A spraying drone's arm is a 40 mm tube that enters the body between two plates. This part holds its root. Distances run from the aircraft's centre, heights from the tube's axis.
- The tube starts at 94 mm and runs outward. Its rotor, at 814 mm, lifts with up to 150 N.
- Two separate caps, 55.2 mm wide, close over the tube at 100 and 161 mm, with M3 screws 24 mm to either side.
- The plates' inner faces lie at -24 and +24 mm. At the same two distances the lower has M3 holes 17 mm to either side, the upper 31.5 mm.
- On some arms, cable grommets 20 mm across sit in the plates at 136 mm, 35 mm to the side, and stand 1.5 mm in from the inner faces.
- A rubber seal needs a flat rim beside the tube at 166 mm.
- Body panels leave 70.6 mm of width at the mouth.
- Outdoors, with pesticide mist. 6,000 a year.

With supports 61 mm apart, 150 N at 814 mm pulls the outer one up with 150 × 653 / 61 + 150 = 1.76 kN and presses the inner one down with 1.61 kN. The part has to pass that couple into both plates.

So it is two bulkheads, 7.6 mm thick, each with a half bore of 40.1 mm and a post on either side that reaches the upper plate. Webs 2.6 mm thick, thinning to about 1.7 mm at their upper and lower edges, tie the bulkheads together and stay 1 mm clear of the grommets, and short cheeks carry the seal's rim at 166.2 mm.

At 6,000 a year it is die cast in A380. The parting lies 1 mm below the tube's axis, which leaves the caps a gap to clamp across. Walls are thickest there and thin both ways for draft, so the bore needs no slide.

Each outer cap screw takes 0.88 kN, in 6 mm of its 7.5 mm M3 thread. All twelve threads are drilled and tapped after casting.

The model, in build123d:

```python
"""Root saddle."""

from math import radians, tan
from build123d import *

UP = (0, 0, 1)
DOWN = (0, 0, -1)
RIGHT = (1, 0, 0)
PITCH = {3: 0.5, 4: 0.7, 5: 0.8, 6: 1, 12: 1.75}
BAY_Z = 24
FACE_R, FACE_HALF = 166, 35
TUBE_D = 40
SEAT_R = TUBE_D / 2 + 0.05
CLAMP_RS, CLAMP_T = (100, 161), 7.6
SPLIT = 1  # half the gap of a two-piece clamp
POST_Y = 31.5
FOOT_SCREW_Y = 17
CAP_SCREW_Y = 24
WEB_YS, WEB_Z, CHEEK_R = (28, 30.6), 21.5, FACE_R + 0.2


def outline(points, plane=Plane.XY, radius=0):
    with BuildSketch() as sketch:
        clockwise = sum((b[0] - a[0]) * (b[1] + a[1]) for a, b in zip(points, [*points[1:], points[0]])) > 0
        Polygon(*(points[::-1] if clockwise else points), align=None)
        if radius:
            fillet(sketch.vertices(), radius)
    return plane * sketch.sketch


def rod(start, way, d, length, mode=Mode.ADD, draft=0):
    with Locations(Plane(start, z_dir=way)):
        if draft:
            Cone(d / 2, d / 2 - length * tan(radians(draft)), length, align=(Align.CENTER, Align.CENTER, Align.MIN), mode=mode)
        else:
            Cylinder(d / 2, length, align=(Align.CENTER, Align.CENTER, Align.MIN), mode=mode)


def hole(at, along, d, depth, **more):
    return dict(at=tuple(at), along=tuple(along), d=d, depth=depth, **more)


def tapped(at, along, size, depth):
    return hole(at, along, round(size - PITCH[size], 1), depth + 3 * PITCH[size], tap=size, tap_depth=depth)


def drill(holes):
    for h in holes:
        rod(h["at"], h["along"], h.get("ream", h["d"]), h["depth"], Mode.SUBTRACT)
        if "tap" in h:
            rod(h["at"], h["along"], h["tap"], h["tap_depth"], Mode.SUBTRACT)
        if "countersink" in h:
            rod(h["at"], h["along"], h["countersink"], (h["countersink"] - h["d"]) / 2, Mode.SUBTRACT, 45)


def thinning(z, reach, thickness=CLAMP_T):
    """Keeps a clamp's thickness at the parting z, and drafts it from there."""
    half, lean = thickness / 2, tan(radians(1))
    side = [(half - abs(h - z) * lean, h) for h in sorted({z, *reach})]
    extrude(outline([*side, *[(-x, h) for x, h in side[::-1]]], Plane.XZ), 2 * FACE_HALF, both=True, mode=Mode.INTERSECT)


def mirrored(half):
    return [*half, *[(-u, v) for u, v in half[::-1]]]


def bulkhead():
    half = [(WEB_YS[1], -BAY_Z), (WEB_YS[1] + 0.4, -8), (FACE_HALF - 0.1, -3), (FACE_HALF, -SPLIT), (FACE_HALF - 0.5, BAY_Z), (28.5, BAY_Z), (WEB_YS[0], -SPLIT)]
    with BuildPart() as part:
        extrude(outline(mirrored(half), Plane.YZ), CLAMP_T, both=True)
        thinning(-SPLIT, (-BAY_Z, BAY_Z))
        rod((-CLAMP_T, 0, 0), RIGHT, 2 * SEAT_R, 2 * CLAMP_T, Mode.SUBTRACT)
    return part.part


def saddle_walls(xs, ys, top):
    """An upright wall on each side of the arm, thickest at the parting."""
    lean = 0.02
    face = [(lean * abs(z + SPLIT), z) for z in (-top, -SPLIT, top)]
    for side in (1, -1):
        section = [*[(side * (ys[1] - step), z) for step, z in face], *[(side * (ys[0] + step), z) for step, z in face[::-1]]]
        extrude(outline(section, Plane.YZ.offset(xs[0])), xs[1] - xs[0])


def root_saddle_casting():
    """Two bulkheads, tied by webs that lead the arm's moment into both plates; the seal lies on the cheeks."""
    with BuildPart() as part:
        saddle_walls((CLAMP_RS[1], CHEEK_R), (WEB_YS[0], FACE_HALF), BAY_Z)
        side = [(0.45, -BAY_Z), (0, -SPLIT), (0.45, BAY_Z)]
        extrude(outline([*[(CHEEK_R - step, z) for step, z in side], *[(CLAMP_RS[1] + 2 + step, z) for step, z in side[::-1]]], Plane.XZ), FACE_HALF, both=True, mode=Mode.INTERSECT)
        add([Pos(r, 0, 0) * bulkhead() for r in CLAMP_RS])
        saddle_walls(CLAMP_RS, WEB_YS, WEB_Z)
    return part.part


ROOT_SADDLE_HOLES = [tapped((r, s * y, z), way, 3, depth) for r in CLAMP_RS for s in (-1, 1)
                     for y, z, way, depth in ((POST_Y, BAY_Z, DOWN, 8.5), (CAP_SCREW_Y, -SPLIT, DOWN, 7.5), (FOOT_SCREW_Y, -BAY_Z, UP, 6.5))]
blank = root_saddle_casting()
holes = ROOT_SADDLE_HOLES

with BuildPart() as part:
    add(blank)
    drill(holes)

result = part.part
```
